The chain that loads a hitch's spring bar needs a fastening at the bar's tip. It has to let the end link swing in turns.

- Tip: 12.5 mm thick, with two 11 mm holes 25 mm apart along the bar.
- End link: 9.5 mm wire, lying above the tip.
- Below the tip, each hole has a 2 mm washer and an M10 lock nut 11.4 mm high.
- Pull: 3,000 N upward, varying with the road.
- Spray and salt; the chain may be replaced by the owner with a wrench.
- Two per hitch, 20,000 a year.

Two holes 25 mm apart call for a U of 10 mm rod, bent at a 12.5 mm centreline radius. A radius above one diameter bends without trouble, and the round crown lets the link swing.

With the nuts drawn up, the inside of the crown stands 16.5 mm above the tip. The 9.5 mm link passes with 7 mm to spare.

The legs are 38 mm long. Of that, 9 mm is above the tip, 12.5 mm in it and 13.4 mm in washer and nut, so about 3 mm stands out and the lock nut's insert is fully engaged.

Each leg carries 1,500 N, or 26 MPa on an M10 thread's 58 mm². The crown is worked harder. With the link at its middle and the legs taken as free to tilt, it bends under 1,500 N × 12.5 mm, or 18,750 Nmm. On the 10 mm rod's 98 mm³ that is 191 MPa, and the tight bend raises it to about 275 MPa at the inside, against class 8.8's yield of 640 MPa. The margin is for shocks and for a chain that pulls sideways. The rod is 23MnB4, threaded and bent soft, then hardened to class 8.8 and zinc plated.

The part in FreeCAD (millimetres):

```python
"""U bolt, drawn on its side: one leg's end is at the origin, and the crown points to +X, which is up on the bar."""

import FreeCAD as App
import Part
from FreeCAD import Vector

U_SPAN = 25
U_LEG = 38
U_D = 10

path = Part.Wire([
    Part.LineSegment(Vector(0, 0, 0), Vector(U_LEG, 0, 0)).toShape(),
    Part.Arc(
        Vector(U_LEG, 0, 0),
        Vector(U_LEG + U_SPAN / 2, 0, -U_SPAN / 2),
        Vector(U_LEG, 0, -U_SPAN),
    ).toShape(),
    Part.LineSegment(Vector(U_LEG, 0, -U_SPAN), Vector(0, 0, -U_SPAN)).toShape(),
])

profile = Part.Wire([Part.Circle(Vector(0, 0, 0), Vector(1, 0, 0), U_D / 2).toShape()])

result = path.makePipeShell([profile], True, False)
Part.show(result)
```
